Front half of a laboratory stirrer's closed head, with the control panel. Heights are from its underside, other places from the spindle's axis.
- Rear housing: 83 mm wide, 157 mm high, starting 69 mm back. Its 3 mm long lip, set in 1.45 mm, squeezes a 2 mm foam strip to 1.4 mm. M3 threads 32 mm either side, 60 mm back, for countersunk screws with an O-ring under the head.
- Separate floor, its top 3.5 mm up: 2.2 mm tapping screws come up 22 mm either side, 24.5 mm forward.
- A plug closes a 15 mm hole above the spindle.
- Panel: leans back 16 degrees from a line 143 mm up, 19.5 mm forward. Down from there: display 40.2 × 12.8 mm at 32.5; lamps, 23 left, at 53 and 63.5; 6 mm knob shaft, 14 right, at 78; switch 13 × 19.2 mm, 16.5 left, at 79. Board 11.5 mm behind, with holes for 2.9 mm tapping screws 26.5 either side at 26, 26.5 right at 65 and 9 left at 62. A clear film and a printed overlay, glued on the panel, shut the windows of display and lamps.
- Mains inside; dripping water; isopropyl alcohol.
- 3,000 yearly.

Mains wiring inside calls for a flame-retardant plastic, and a case that is handled for a tough one: PC-ABS V0, injection moulded with 2.5 mm walls.

The mould opens square to the leaning panel. Windows, switch opening and the four bosses for the board then form without slides. The sides taper about 2 degrees towards the front, and the open underside lets the core out. Holes that stand upright don't lie in that direction, so they are drilled afterwards: the 15 mm plug hole, two countersunk holes in the roof, and the pilots in two lugs above the floor.

At the rear a rebate 4.4 mm deep laps over the housing's 3 mm lip and leaves 1.4 mm for the squeezed foam. On both sides it runs out through the underside. If it stopped 1.15 mm above the side walls' lower edges, the ledge left there would lock the core, which drops 1.3 mm on its slanting way out of the rebate. The roof lies 143 mm up in front and rises to 157 mm to meet the housing.

The panel's face is sunk 1.5 mm. A rim 3 mm high round the knob's shaft keeps water that runs down the panel out of the hole.

CAD program (FreeCAD, mm):

```python
"""Front cover."""

import math
import FreeCAD as App
import Part
from FreeCAD import Vector

HEAD_W, HEAD_H, SEAM_Y, REAR_Y = 83, 157, 69, 124
LIP_L = 3
REBATE_IN = 1.15
GASKET_T = 2
GASKET_SQUEEZE = 0.6
ROOF_SCREWS = [(x, 60) for x in (-32, 32)]
WALL, ROOF_Z, STEP_Y = 2.5, 143, 50.5
BAND_W, SIDE_W, NOSE_W, NOSE_Y = 82.4, 80.8, 72.8, -55
CHIN = [(0, -29), (46, -38.5), (67, -50.5)]  # height and place of the front corners
CHIN_W, CHIN_BULGE = 74, 5
HUMP_W, HUMP_FOOT_Y, HUMP_TOP_Y, HUMP_BULGE = 76, 20, 33, 9
PANEL_Y, PANEL_LEAN, PANEL_SUNK, PANEL_RIM = -19.5, 16, 1.5, 2
PANEL_TOP_W = 71
PANEL_FOOT_W = 69.2
PANEL_SIDE_L = 89
PANEL_L = 94.5
DIGITS_AT, DIGITS_W, DIGITS_H = (0, -32.5), 40.2, 12.8
LAMPS = [(-23, -53), (-23, -63.5)]
SWITCH_AT = (-16.5, -79)
SWITCH_W = 13
SWITCH_H = 19.2
KNOB_AT = (14, -78)
POT_SHAFT_D = 6
DRIP_RIM_D, DRIP_RIM_H = 10, 3  # under the knob, keeps drips from its shaft
DISPLAY_Z = -11.5
DISPLAY_PILOT_L = 8.5
DISPLAY_HOLES = [(-26.5, -26), (26.5, -26), (26.5, -65), (-9, -62)]
CHIN_SCREWS, LUG_W, PILOT_D, PILOT_L = [(x, -24.5) for x in (-22, 22)], 4.3, 1.75, 7
CAP_HOLE = 15
FLOOR_T = 3.5
PANEL = App.Placement(Vector(0, PANEL_Y, ROOF_Z), App.Rotation(Vector(1, 0, 0), 90 - PANEL_LEAN))
UP, DOWN = Vector(0, 0, 1), Vector(0, 0, -1)


def on_panel(shape):
    """Puts a shape on the panel; there x is to the right, y up the panel and z out of it."""
    return shape.transformed(PANEL.toMatrix())


def drilled(d, depth, at):
    """The room of a blind hole that goes up from a point, with its drill point."""
    bore = Part.makeCylinder(d / 2, depth, at)
    return bore.fuse(Part.makeCone(d / 2, 0, 0.3 * d, at + Vector(0, 0, depth))).removeSplitter()


def seam_band(outer, inner, depth):
    """A strip along the sides and the top of the seam, between two insets, cut to a depth; it runs out through the underside, to let the core out."""
    y = SEAM_Y - depth
    band = Part.makeBox(HEAD_W - 2 * outer, depth, HEAD_H, Vector(outer - HEAD_W / 2, y, -outer))
    band = band.makeFillet(0.5, [e for e in band.Edges if e.BoundBox.YLength > depth / 2])
    return band.cut(Part.makeBox(HEAD_W - 2 * inner, depth, HEAD_H, Vector(inner - HEAD_W / 2, y, -inner)))


def bowed(width, corner_y, bulge, reach, z):
    """An outline with a bowed front through the corners (+-width / 2, corner_y), drawn on to +-reach and back past the seam."""
    radius = width ** 2 / (8 * bulge) + bulge / 2
    end_y = corner_y - bulge + radius - math.sqrt(radius ** 2 - reach ** 2)
    left, right = Vector(-reach, end_y, z), Vector(reach, end_y, z)
    front = Part.Arc(left, Vector(0, corner_y - bulge, z), right).toShape()
    back = Part.makePolygon([right, Vector(reach, REAR_Y, z), Vector(-reach, REAR_Y, z), left])
    return Part.Wire([front] + back.Edges)


def plan(*half):
    """A prism of the head's height, symmetric about X = 0, from its right-hand corners, rear to front."""
    points = [Vector(x, y, 0) for x, y in half[::-1]] + [Vector(-x, y, 0) for x, y in half]
    return Part.Face(Part.makePolygon(points + points[:1])).extrude(Vector(0, 0, HEAD_H))


def cover_plan(inset):
    step = STEP_Y + inset
    return plan((HEAD_W / 2 - inset, SEAM_Y), (BAND_W / 2 - inset, step + 1), (SIDE_W / 2 - inset, step), (NOSE_W / 2 - inset, NOSE_Y))


def hood(inset):
    """The front cover's outside, or the room that lies inset within it."""
    roof, top = ROOF_Z - inset, HEAD_H - inset
    hump = Part.makeLoft([
        bowed(HUMP_W, y + inset / 2, HUMP_BULGE, HEAD_W / 2, z)
        for z, y in ((roof, HUMP_FOOT_Y), (top, HUMP_TOP_Y))
    ], True, True)
    hump = hump.common(plan((HUMP_W / 2 + 1.5 - inset, SEAM_Y), (HUMP_W / 2 - 0.5 - inset, 0)))

    body = Part.makeLoft([
        bowed(CHIN_W, y + inset * 1.1, CHIN_BULGE, HEAD_W, z)
        for z, y in (*CHIN, (roof, CHIN[-1][1]))
    ], True, True)
    body = body.fuse(Part.makeBox(2 * HEAD_W, REAR_Y, top - roof, Vector(-HEAD_W, STEP_Y + inset, roof)))
    body = body.removeSplitter().common(cover_plan(inset))
    sunk = inset + PANEL_SUNK if inset else 0
    body = body.cut(on_panel(Part.makeBox(2 * HEAD_W, 2 * HEAD_H, HEAD_H, Vector(-HEAD_W, -1.5 * HEAD_H, -sunk))))
    return body.fuse(hump).removeSplitter()


def panel_recess():
    top, foot = PANEL_TOP_W / 2, PANEL_FOOT_W / 2
    z = -PANEL_SUNK
    left, right = Vector(-foot, -PANEL_SIDE_L, z), Vector(foot, -PANEL_SIDE_L, z)
    sides = Part.makePolygon([right, Vector(top, -PANEL_RIM, z), Vector(-top, -PANEL_RIM, z), left])
    bow = Part.Arc(left, Vector(0, -PANEL_L, z), right).toShape()
    recess = Part.Face(Part.Wire(sides.Edges + [bow])).extrude(Vector(0, 0, PANEL_SUNK))
    recess = recess.makeFillet(1.5, [e for e in recess.Edges if e.BoundBox.ZLength > PANEL_SUNK / 2])
    return on_panel(recess)


def panel_windows(depth):
    windows = []
    for (x, y), w, h in ((DIGITS_AT, DIGITS_W + 0.8, DIGITS_H + 0.8), (SWITCH_AT, SWITCH_W, SWITCH_H)):
        windows.append(Part.makeBox(w, h, depth, Vector(x - w / 2, y - h / 2, -depth)))
    for x, y in LAMPS:
        windows.append(Part.makeCylinder(1.9, depth, Vector(x, y, -depth)))
    return [on_panel(window) for window in windows]


def chin_lugs():
    lugs = []
    for x, y in CHIN_SCREWS:
        left, right = Vector(x - LUG_W / 2, y, FLOOR_T), Vector(x + LUG_W / 2, y, FLOOR_T)
        back = Part.Arc(right, Vector(x, y + LUG_W / 2, FLOOR_T), left).toShape()
        front = Part.makePolygon([
            left,
            Vector(x - LUG_W / 2 - 0.1, y - 12, FLOOR_T),
            Vector(x + LUG_W / 2 + 0.1, y - 12, FLOOR_T),
            right,
        ])
        lugs.append(Part.Face(Part.Wire([back] + front.Edges)).extrude(Vector(0, 0, 14)))
    slope = App.Placement(Vector(0, CHIN_SCREWS[0][1], FLOOR_T + 8.5), App.Rotation(Vector(1, 0, 0), -PANEL_LEAN - 2))
    above = Part.makeBox(100, 60, 30, Vector(-50, -30, 0)).transformed(slope.toMatrix())
    room = hood(WALL / 2)
    return [lug.cut(above).common(room) for lug in lugs]


def cover_moulding():
    inside = -PANEL_SUNK - WALL
    cover = hood(0)
    corners = [
        e for e in cover.Edges
        if abs(e.CenterOfMass.x) > NOSE_W / 2 - 1 and e.CenterOfMass.y < CHIN[0][1] and e.CenterOfMass.z < CHIN[1][0]
    ]
    cover = cover.makeFillet(2, corners)
    cover = cover.cut(hood(WALL))
    cover = cover.cut(seam_band(REBATE_IN, 2 * WALL, LIP_L + GASKET_T - GASKET_SQUEEZE))
    cover = cover.fuse(chin_lugs()).removeSplitter()
    cover = cover.cut(panel_recess())
    cover = cover.cut(panel_windows(-inside))

    knob = Vector(*KNOB_AT, inside)
    posts = [Part.makeCone(DRIP_RIM_D / 2 + 0.1, DRIP_RIM_D / 2, WALL + DRIP_RIM_H, knob)]
    bores = [Part.makeCone(POT_SHAFT_D / 2 + 0.6, POT_SHAFT_D / 2 + 0.5, WALL + DRIP_RIM_H, knob)]
    for x, y in DISPLAY_HOLES:
        foot = Vector(x, y, DISPLAY_Z)
        posts.append(Part.makeCone(2.9, 3.05, inside - DISPLAY_Z, foot))
        bores.append(Part.makeCone(1.2, 1.1, DISPLAY_PILOT_L, foot))
    cover = cover.fuse([on_panel(post) for post in posts]).removeSplitter()
    return cover.cut([on_panel(bore) for bore in bores])


holes = [Part.makeCylinder(CAP_HOLE / 2, WALL + 1, Vector(0, 0, ROOF_Z), DOWN)]
for x, y in ROOF_SCREWS:
    head = Vector(x, y, HEAD_H)
    screw = Part.makeCylinder(1.7, WALL + 1, head, DOWN)
    holes.append(screw.fuse(Part.makeCone(3.4, 1.7, 1.7, head, DOWN)))
for x, y in CHIN_SCREWS:
    holes.append(drilled(PILOT_D, PILOT_L, Vector(x, y, FLOOR_T)))

result = cover_moulding().cut(holes).removeSplitter()
Part.show(result)
```
